Housing for a 1 kW charger's mains board, hung on two upright posts; 25 a year, indoors, earthed. Datum: centre of its back, y up, z away from the posts. Outline 280 x 192 mm; a lid closes it at z = 54.

- Mounting: M4 at (±62.5,±90), tightened with the lid on.
- Board: 210 x 146, underside at z = 29, parts 22 high. M3 at x = -99, -10, 99, y = ±67, and (24,-69), (3,-14), (41,49).
- Heat: up to 80 W, mostly under 46 x 116 mm round (27,-4). Leave 1 mm there for insulation.
- Lid: M3 at x = ±44 and ±133.5, y = ±89.5, and (±133.5,0).
- Earth: M4 at (-114,±26), M3 at (114,-26), level with the board.
- Ends, z = 37: at x = -140 a 20 mm inlet with M3 on 24 x 24 (y = -58) and a 12 mm button (y = 58); at x = 140 an M16 x 1.5 gland (y = 58).

Still air must take 80 W. Twenty upright fins, 20 mm deep and 2.5 mm thick, bring the surface with walls and lid to about 0.28 m². At 6 W/m²K that is a rise of 48 K. Gaps of 9 mm or more let air climb and an 8 mm cutter in.

At 25 a year a casting tool would not pay, so the housing is milled from 6061-T6, which also conducts better than casting alloys. Inside corners of 6.4 mm radius suit a 12 mm cutter, 30 mm deep.

The floor is 4 mm thick and rises another 4 mm under the power parts, leaving the 1 mm for insulation. The walls are 5 mm and swell where lid screws and inlet need thread. Board, earth and lid threads are blind.

The mounting screws pass through feet 12 mm thick, at the ends of channels open to the outside. A key reaches them with the lid shut, and they never enter the room with the mains.

The model, in FreeCAD:

```python
"""Transmitter housing."""

import math
import FreeCAD as App
import Part
from FreeCAD import Vector

CLEAR = {2.5: 2.9, 3: 3.4, 4: 4.5, 5: 5.5}  # clearance holes
CORE = {2.5: 2.05, 3: 2.5, 4: 3.3, 5: 4.2}  # tap drills
RUN_OUT = 3  # drilled depth under a blind thread
BOSS_D = 8
BOX_L = 280
BOX_H = 192
BOX_T = 60
BOX_R = 6
BOX_HOLE_X, BOX_HOLE_Y, CHANNEL_W, CHANNEL_EDGE, BOX_FOOT = 62.5, 90, 12, 2, 12
FIN_H, FIN_T, FIN_R = 20, 2.5, 18
FINS = sorted(s * x for s in (-1, 1) for x in [*(5.8 + 11.6 * k for k in range(5)), *(137.75 - 14 * k for k in range(5))])
FOOT_IN, FOOT_OUT, FOOT_Y, FOOT_R = 5.8 + 4 * 11.6 - FIN_T / 2, 71.5, 78, 4.5
LID_T = 6
BOX_RIM = BOX_T - LID_T
BOX_WALL, BOX_FLOOR, BOX_BOSS, BOX_INSIDE_R, LID_BOSS_R, LID_THREAD = 5, 4, 5, 6.5, 7, 8
BOX_SWELL, BOSS_THREAD, BOSS_RUN_OUT = 13, 5.4, 1.6  # the board's, earth and inlet threads are all blind
LID_SCREWS = [*((x, y) for x in (-133.5, -44, 44, 133.5) for y in (-89.5, 89.5)), (-133.5, 0), (133.5, 0)]
PORT_Y, PORT_Z = 58, 37  # button and gland above, mains inlet below
BUTTON_HOLE = 12.3
INLET_HOLE = 20
INLET_SCREWS = 24
INLET_THREAD = 6
GLAND_D = 16
TX_BOARD_HOLES = [(x, y) for x in (-99, -10, 99) for y in (-67, 67)]
TX_COOL, TX_COOL_AT, TX_COOL_R = (46, 116), (27, -4), 6  # the floor rises under the power parts
TX_CLAMPS, CLAMP_BOSS = [(24, -69), (3, -14), (41, 49)], 7  # three more screws hold the board down on this pedestal
TX_GAP = 1
EARTH_AT = (-114, -26)
EARTH_BOSS = 10
BOND_AT = (114, -26)
LID_EARTH_AT = (-114, 26)  # boss for the lid's earth lead


def rounded_face(corners):
    """A face with square corners, given as (point, radius) in order round it."""
    turns = []
    for i, (p, r) in enumerate(corners):
        a = (corners[i - 1][0] - p).normalize()
        b = (corners[(i + 1) % len(corners)][0] - p).normalize()
        turns.append((p + a * r, p + (a + b) * (r * (1 - math.sqrt(0.5))), p + b * r))
    edges = []
    for i, (start, middle, end) in enumerate(turns):
        last = turns[i - 1][2]
        if (start - last).Length > 1e-6:
            edges.append(Part.LineSegment(last, start).toShape())
        if corners[i][1] > 0:
            edges.append(Part.Arc(start, middle, end).toShape())
    return Part.Face(Part.Wire(edges))


def blind_thread(d, depth, at, into=Vector(0, 0, -1), run_out=RUN_OUT):
    """A tapped hole, with the drill's run-out under it."""
    thread = Part.makeCylinder(d / 2, depth, at, into)
    return thread.fuse(Part.makeCylinder(CORE[d] / 2, depth + run_out, at, into))


def box_outline():
    """The transmitter box from the lid's side, with the four channels for its mounting screws."""
    edge, end = BOX_H / 2, BOX_HOLE_Y - CHANNEL_W / 2
    side = [(-BOX_L / 2, -edge, BOX_R)]
    for x in (-BOX_HOLE_X, BOX_HOLE_X):
        left, right = x - CHANNEL_W / 2, x + CHANNEL_W / 2
        side += [(left, -edge, CHANNEL_EDGE), (left, -end, CHANNEL_W / 2), (right, -end, CHANNEL_W / 2), (right, -edge, CHANNEL_EDGE)]
    side.append((BOX_L / 2, -edge, BOX_R))
    return rounded_face([(Vector(s * x, s * y, 0), r) for s in (1, -1) for x, y, r in side])


def box_room():
    """The room inside the transmitter box: its wall swells round the channels, the lid's screws and the mains inlet."""
    half_l, half_h, reach = BOX_L / 2 - BOX_WALL, BOX_H / 2 - BOX_WALL, CHANNEL_W / 2 + BOX_WALL
    rib_in, rib_out = LID_SCREWS[4][0] - LID_BOSS_R, BOX_HOLE_X + reach
    rib_y = BOX_HOLE_Y - reach - 2
    swell_x, swell_y = half_l - BOX_SWELL, half_h - BOX_SWELL
    inlet_y = -PORT_Y + INLET_SCREWS / 2 + LID_BOSS_R
    points = [
        (-swell_x, -half_h), (-rib_out, -half_h), (-rib_out, -rib_y), (-rib_in, -rib_y), (-rib_in, -half_h),
        (rib_in, -half_h), (rib_in, -rib_y), (rib_out, -rib_y), (rib_out, -half_h), (swell_x, -half_h),
        (swell_x, -swell_y), (half_l, -swell_y), (half_l, -BOX_SWELL), (swell_x, -BOX_SWELL),
        (swell_x, BOX_SWELL), (half_l, BOX_SWELL), (half_l, swell_y), (swell_x, swell_y),
        (swell_x, half_h), (rib_out, half_h), (rib_out, rib_y), (rib_in, rib_y), (rib_in, half_h),
        (-rib_in, half_h), (-rib_in, rib_y), (-rib_out, rib_y), (-rib_out, half_h), (-swell_x, half_h),
        (-swell_x, swell_y), (-half_l, swell_y), (-half_l, BOX_SWELL), (-swell_x, BOX_SWELL),
        (-swell_x, -BOX_SWELL), (-half_l, -BOX_SWELL), (-half_l, inlet_y), (-swell_x, inlet_y),
    ]
    return rounded_face([(Vector(x, y, 0), BOX_INSIDE_R - 0.1) for x, y in points])


def box_feet():
    """The four feet that the mounting screws pass through, each grown onto the fin beside it."""
    edge, fin_side = BOX_H / 2, FOOT_IN + FIN_T
    points = [
        (FOOT_IN, -edge, 0), (FOOT_OUT, -edge, 0), (FOOT_OUT, -FOOT_Y, FOOT_R), (fin_side, -FOOT_Y, FOOT_R),
        (fin_side, FOOT_Y, FOOT_R), (FOOT_OUT, FOOT_Y, FOOT_R), (FOOT_OUT, edge, 0), (FOOT_IN, edge, 0),
    ]
    return [rounded_face([(Vector(s * x, s * y, 0), r) for x, y, r in points]) for s in (1, -1)]


def box_pedestal(height):
    """It has an ear under each of the two screws that stand beside it."""
    x, y = TX_CLAMPS[0]
    left, low = (middle - size / 2 for middle, size in zip(TX_COOL_AT, TX_COOL))
    right, high = left + TX_COOL[0], low + TX_COOL[1]
    ear_r = CLAMP_BOSS / 2
    points = [
        (left, low, TX_COOL_R),
        (x - ear_r, low, BOX_INSIDE_R), (x - ear_r, y - ear_r, ear_r), (x + ear_r, y - ear_r, ear_r), (x + ear_r, low, BOX_INSIDE_R),
        (right, low, TX_COOL_R), (right, high, TX_COOL_R), (left, high, TX_COOL_R),
    ]
    pedestal = rounded_face([(Vector(px, py, 0), r) for px, py, r in points]).extrude(Vector(0, 0, height))
    x, y = TX_CLAMPS[1]
    pedestal = pedestal.fuse(Part.makeCylinder(ear_r, height, Vector(x, y, 0))).removeSplitter()
    roots = [
        e for e in pedestal.Edges
        if e.BoundBox.ZLength > height / 2
        and abs(e.CenterOfMass.x - left) < 0.01
        and abs(e.CenterOfMass.y - y) < CLAMP_BOSS
    ]
    return pedestal.makeFillet(BOX_INSIDE_R, roots)


floor = FIN_H + BOX_FLOOR

fin = rounded_face([
    (Vector(0, -BOX_H / 2, 0), FIN_R),
    (Vector(0, BOX_H / 2, 0), FIN_R),
    (Vector(0, BOX_H / 2, FIN_H), 0),
    (Vector(0, -BOX_H / 2, FIN_H), 0),
]).extrude(Vector(FIN_T, 0, 0))
fins = [fin.translated(Vector(x - FIN_T / 2, 0, 0)) for x in FINS]
feet = [foot.extrude(Vector(0, 0, FIN_H)) for foot in box_feet()]
housing = Part.makeBox(BOX_L, BOX_H, BOX_RIM - FIN_H, Vector(-BOX_L / 2, -BOX_H / 2, FIN_H))
housing = housing.multiFuse(fins + feet).removeSplitter()

# channels for the mounting screws
base = rounded_face([
    (Vector(x * BOX_L / 2, y * BOX_H / 2, 0), BOX_R) for x, y in ((-1, -1), (1, -1), (1, 1), (-1, 1))
]).extrude(Vector(0, 0, BOX_FOOT))
upper = box_outline().extrude(Vector(0, 0, BOX_RIM - BOX_FOOT)).translated(Vector(0, 0, BOX_FOOT))
housing = housing.common(base.fuse(upper)).removeSplitter()

room = box_room().extrude(Vector(0, 0, BOX_RIM)).translated(Vector(0, 0, floor))
housing = housing.cut(room).removeSplitter()
pedestal = box_pedestal(BOX_BOSS - TX_GAP).translated(Vector(0, 0, floor))
housing = housing.fuse(pedestal).removeSplitter()

bosses, holes = [], []
for x in (-BOX_HOLE_X, BOX_HOLE_X):
    for y in (-BOX_HOLE_Y, BOX_HOLE_Y):
        holes.append(Part.makeCylinder(CLEAR[4] / 2, BOX_FOOT, Vector(x, y, 0)))  # M4 on 125 x 180
for spots, across, d, tall in (
    ([*TX_BOARD_HOLES, BOND_AT], BOSS_D, 3, BOX_BOSS),
    (TX_CLAMPS, CLAMP_BOSS, 3, TX_GAP),  # these stand on the pedestal
    ([EARTH_AT, LID_EARTH_AT], EARTH_BOSS, 4, BOX_BOSS),
):
    for x, y in spots:
        top = Vector(x, y, floor + BOX_BOSS)
        bosses.append(Part.makeCylinder(across / 2, tall, top - Vector(0, 0, tall)))
        holes.append(blind_thread(d, BOSS_THREAD, top, run_out=BOSS_RUN_OUT))
for x, y in LID_SCREWS:
    holes.append(blind_thread(3, LID_THREAD, Vector(x, y, BOX_RIM)))

inward = Vector(1, 0, 0)
holes.append(Part.makeCylinder(BUTTON_HOLE / 2, BOX_WALL, Vector(-BOX_L / 2, PORT_Y, PORT_Z), inward))
holes.append(Part.makeCylinder(INLET_HOLE / 2, BOX_WALL + BOX_SWELL, Vector(-BOX_L / 2, -PORT_Y, PORT_Z), inward))
for y in (-INLET_SCREWS / 2, INLET_SCREWS / 2):
    for z in (-INLET_SCREWS / 2, INLET_SCREWS / 2):
        holes.append(blind_thread(3, INLET_THREAD, Vector(-BOX_L / 2, -PORT_Y + y, PORT_Z + z), inward))
holes.append(Part.makeCylinder(GLAND_D / 2, BOX_WALL, Vector(BOX_L / 2, PORT_Y, PORT_Z), Vector(-1, 0, 0)))  # M16 x 1.5

housing = housing.multiFuse(bosses).removeSplitter()
result = housing.cut(holes).removeSplitter()
Part.show(result)
```
